An air cylinder empties a glue cartridge by pressing on the plastic piston inside it. Design the piece on the end of its rod that spreads the force.

Take the floor of the piston's recess as zero, with the rod drawn back:
- The recess is 42 mm across and 9 mm deep.
- The rod has an M10 × 1.25 male thread and ends at 0.5 mm.
- The holder's cap has its flat roof at 11 mm. A 2.5 mm air hole opens in the roof, 21 mm from the axis, and must stay open.

The rod pushes with up to 343 N, at the 7 bar that its regulator can pass, over a 200 mm stroke, then draws back so that the cartridge can be changed. The piston isn't attached. Compressed air surrounds everything, and some glue may get past the piston. 300 a year.

The soft piston wants a broad, flat push, so the pusher is a disc 40 mm across, with 1 mm of play all round in the recess. Its face carries 343 N on about 1,056 mm², or 0.32 MPa. A 1 mm chamfer on the lower rim guides it into the next cartridge's piston.

It is 10.5 mm thick. That fills the space under the cap's roof but for 0.5 mm, through which air from the roof's hole can still spread. It also gives the rod 10 mm of M10 × 1.25 thread, eight full turns. The thread runs right through, and the rod ends 0.5 mm inside the face, so the steel never digs into the piston.

I turn it from 6061 bar, which is light and ample for this load. Thread lock keeps it on the rod.

The model, in CadQuery:

```python
"""Pusher. Thread-locked on the ram's rod"""

import cadquery as cq

ROD_D = 10
PUSHER_D = 40
PUSHER_T = 10.5

result = (
    cq.Workplane("XY")
    .circle(PUSHER_D / 2)
    .circle(ROD_D / 2)
    .extrude(PUSHER_T)
    .faces("<Z")
    .edges("%CIRCLE")
    .edges(cq.selectors.RadiusNthSelector(-1))
    .chamfer(1)
)
```
